On the lift motor of a SCARA robot this pulley drives an HTD 5M belt, 9 mm wide, with 36 teeth, and alone keeps the belt from wandering. Distances run down from the motor's face: the shaft is 14 across with a round-ended 5 mm key from 13 to 29 and a shoulder at 3.5, the motor's plate, bored 50, ends at 5, the belt runs from 9 to 18, and a brake hub on the same shaft begins at 21 and is clamped upward by an end screw. Two guide rings, 51 bore and 2 thick, are supplied to press on. Peak torque is 2.3 N m with frequent reversing, for 3,000 robots a year.

Shoulder and brake hub fix the length: from 3.5 to 21 mm below the motor's face, 17.5 mm in all. The end screw then clamps pulley and hub together, and the pulley needs no screw of its own.

The toothed part is 11 mm wide, 1 mm more than the belt on each side. Outside it, at both ends, are seats 0.08 mm over the rings' 51 mm bore. They lie just under the tooth roots, so the cutter can run straight through before the rings go on. Above the upper ring the pulley narrows to a 24 mm hub, because the rings are wider than the plate's 50 mm bore and only a hub can reach up to the shoulder.

I choose 7075 aluminium for low inertia, turned, broached and anodised. The key's side carries 2.3 / 0.007 = 330 N, about 30 MPa on the 11 mm² it touches here, far below what the alloy bears.

The model, in CadQuery:

```python
"""J3 motor pulley. z = 0 is the lower end of the teeth, 19 mm below the motor's face; Z points up to the motor."""

import math
import cadquery as cq

LEAD_IN = 0.5
SMALL_MOTOR = dict(side=60, corner=80, pilot=50, pcd=70, screw=5, tapped=False, flange=7, body=66, length=86, shaft=14, reach=30, key=5, key_length=16, rotor=30)
SHOULDER_H = 3.5
KEY_HUB = {3: 1.4, 4: 1.8, 5: 2.3, 6: 2.8}
BELT_PITCH = 5
PITCH_LINE = 0.57
GROOVE_DEPTH = 2.2
GROOVE_R = 1.6
TOOTH_R = 0.45
FLANK_ANGLE = 6
BELT_PLAY = 1
MODULE = BELT_PITCH / math.pi
LIFT_TEETH = (36, 40)
NARROW_BELT = 9
LIFT_Z = 291
NARROW_PULLEY = NARROW_BELT + 2 * BELT_PLAY
PULLEY_FLANGE_T = 2
PULLEY_PRESS = 0.08
PULLEY_HUB_D = 24


def tip_r(teeth):
    return MODULE * teeth / 2 - PITCH_LINE


POST_TOP = 305
PLATE_T = 5
MOTOR_FACE = POST_TOP + PLATE_T


def turned(profile):
    """Revolves a list of (radius, z) about the Z axis."""
    return cq.Workplane("XZ").polyline(profile).close().revolve(360, (0, 0), (0, 1))


def keyway(bore, key, z0, z1):
    """A hub's keyway to DIN 6885, on the +X side."""
    return cq.Workplane("XY", origin=(0, 0, z0)).box(bore / 2 + KEY_HUB[key], key, z1 - z0, centered=(False, True, False))


def groove_side(teeth):
    """The middle of a groove's round floor, and four points up its side: the flank's foot and head, and the middle and end of the tooth's round. The groove opens toward +X."""
    middle, a, reach = tip_r(teeth) - GROOVE_DEPTH + GROOVE_R, math.radians(FLANK_ANGLE), tip_r(teeth) - TOOTH_R + 0.01
    along, across = cq.Vector(math.cos(a), math.sin(a)), cq.Vector(-math.sin(a), math.cos(a))
    foot = cq.Vector(middle, 0) + across * GROOVE_R
    beside = foot + across * TOOTH_R
    centre = beside + along * (math.sqrt(reach ** 2 - beside.dot(across) ** 2) - beside.dot(along))
    out = centre.normalized()
    return middle, foot, *(centre + way.normalized() * TOOTH_R for way in (across * -1, out - across, out))


def grooves(teeth, z0, z1):
    """HTD 5M grooves with rounded tooth tips; a tooth stands on +X, over the keyway."""
    middle, *side = groove_side(teeth)
    left, right = ([(p.x, s * p.y) for p in (*side, side[-1] + cq.Vector(1, 0))] for s in (1, -1))
    foot, head, crest, tip, clear = left
    groove = (
        cq.Workplane("XY", origin=(0, 0, z0))
        .moveTo(*foot)
        .lineTo(*head)
        .threePointArc(crest, tip)
        .lineTo(*clear)
        .lineTo(*right[4])
        .lineTo(*right[3])
        .threePointArc(right[2], right[1])
        .lineTo(*right[0])
        .threePointArc((middle - GROOVE_R, 0), foot)
        .close()
        .extrude(z1 - z0)
        .val()
    )
    return cq.Workplane("XY").polarArray(0, 180 / teeth, 360, teeth).eachpoint(lambda loc: groove.moved(loc))


def flange_seat(teeth):
    """The shoulder under the roots that takes a pulley's flange, to the half millimetre."""
    return math.floor(4 * (tip_r(teeth) - GROOVE_DEPTH) - 0.6) / 2


def motor_pulley_outline(teeth, z):
    """(radius, z) of a motor pulley from the bottom up, with two seats for flanges; its hub reaches the shoulder of the motor's shaft."""
    seat, hub, top, t = (flange_seat(teeth) + PULLEY_PRESS) / 2, PULLEY_HUB_D / 2, MOTOR_FACE - SHOULDER_H - z, PULLEY_FLANGE_T
    tips, side = [(tip_r(teeth), 0), (tip_r(teeth), NARROW_PULLEY)], NARROW_PULLEY
    return [(seat - 0.3, -t), (seat, 0.3 - t), (seat, 0), *tips, (seat, side), (seat, side + t), (seat - 0.3, side + t + 0.3), (hub, side + t + 0.3), (hub, top)]


teeth = LIFT_TEETH[0]
z = LIFT_Z

outline, bore = motor_pulley_outline(teeth, z), SMALL_MOTOR["shaft"] / 2
low, top = outline[0][1], outline[-1][1]
pulley = (
    turned([(bore, low), *outline, (bore + LEAD_IN, top), (bore, top - LEAD_IN)])
    .cut(keyway(2 * bore, SMALL_MOTOR["key"], low, top))
    .cut(grooves(teeth, 0, NARROW_PULLEY))
)

result = pulley
```
